The rear end of a cart's sealed control box takes four panel connectors: a motor and a brake lead from each side of the cart. The box shell is folded from 2 mm 5052 aluminium, 236 mm wide and 94 mm high outside, with 4 mm outer radii at its lower corners, and a flat rim runs round the top. Motor connectors need an M25 hole and have nuts 37 mm across corners; brake connectors need M16, with nuts of 25.4 mm. Plugs of 28 and 15 mm must be gripped by hand. A circuit board lies 10 mm above the box's underside, close behind this end. Outside, a frame tube crosses 25 mm from this end, its lower face 64 mm above the box's underside, and the plugs must pass beneath it. Wet floors splash it. Twenty are made a year.

The end is welded on with an unbroken seam, so it uses the shell's own alloy and thickness: 2 mm 5052, cut by laser with no folds. Its outline follows the shell, with the same 4 mm radii below, so the seam runs along flush edges.

Each side's leads arrive at their own half, which keeps left and right apart. The 25.3 mm motor holes stand 95 mm from the middle. That is nearly as far out as the nut allows, with 2.5 mm left to the side wall. The 16.3 mm brake holes stand at 45 mm, which leaves 28 mm between neighbouring plugs for fingers.

All four lie 38 mm above the underside. The large nuts then clear the circuit board by about 10 mm, and the motor plugs pass 12 mm below the frame tube.

The model, in FreeCAD:

```python
"""Box back."""

import FreeCAD as App
import Part
from FreeCAD import Vector

PANEL_PLAY = 0.3
SIGNAL = (16, 20, 4, 15, 12, 15, 43)
POWER = (25, 32, 6, 18, 20, 28, 70)
FRAME_TOP = 394
BOX_W = 236
BOX_T = 2
BOX_BOTTOM = 300
BOX_H = FRAME_TOP - BOX_BOTTOM
REAR_SOCKETS, REAR_SOCKETS_Z = {"left motor": 95, "left brake": 45, "right brake": -45, "right motor": -95}, 338


def connector(name):
    return POWER if "motor" in name.lower() or "battery" in name.lower() else SIGNAL


sockets = REAR_SOCKETS
z = REAR_SOCKETS_Z

# y is the height above the box's underside
plate = Part.makeBox(BOX_W, BOX_H, BOX_T, Vector(-BOX_W / 2, 0, 0))
corners = [e for e in plate.Edges
           if abs(e.CenterOfMass.y) < 0.01 and abs(e.CenterOfMass.z - BOX_T / 2) < 0.01]
plate = plate.makeFillet(2 * BOX_T, corners)
for name, x in sockets.items():
    radius = (connector(name)[0] + PANEL_PLAY) / 2
    plate = plate.cut(Part.makeCylinder(radius, BOX_T + 2, Vector(x, z - BOX_BOTTOM, -1)))

result = plate
Part.show(result)
```
